The driven wheel of a patrol robot turns on a short axle in two sealed 6204 ball bearings (20 × 47 × 14). Something has to keep their outer rings apart inside the housing.
- The housing is aluminium with a straight bore of 47. A shoulder stops the outer bearing, and the gearbox's rim closes on the inner one.
- On the axle, a collar 25 in diameter and 25 long parts the inner rings. It turns; the part doesn't.
- The bearings' seals begin inside a diameter of about 40 and must not be touched.
- A skid on a kerb can push the wheel inwards with 600 N.
- The part goes in by hand between the bearings. No water gets here.
- 400 a year.

A plain ring does it, turned from 6061-T6 tube so that little metal is cut away. Being aluminium, it grows with the housing round it.

Its length is the size that counts: 25, the same as the axle's collar. If it were longer or shorter, the two bearings would be pushed against each other sideways or left with float, so both faces are turned square and to length.

The bore of 41 stays outside the seals and 8 clear of the turning collar all round. The outside is 46.7, which slides into the 47 bore by hand, and 0.5 chamfers keep its edges from catching. That leaves a pressing face from 41 to 45.7, about 320 mm². At 600 N it carries 2 MPa, so the thin wall is ample.

CAD program (FreeCAD, mm):

```python
"""Axle spacer."""

import FreeCAD as App
import Part
from FreeCAD import Vector

AXLE_BEARINGS = (138, 177)
BEARINGS = {6204: (20, 28.6, 47, 14), 6805: (25, 28.8, 37, 7), 6901: (12, 15.8, 24, 6), 609: (9, 13.8, 24, 7)}  # bore, over the inner ring, outside, width


_, _, seat, width = BEARINGS[6204]
length = AXLE_BEARINGS[1] - AXLE_BEARINGS[0] - width

spacer = Part.makeCylinder((seat - 0.3) / 2, length)
spacer = spacer.makeChamfer(0.5, [e for e in spacer.Edges if isinstance(e.Curve, Part.Circle)])
spacer = spacer.cut(Part.makeCylinder(41 / 2, length + 2, Vector(0, 0, -1)))

result = spacer
Part.show(result)
```
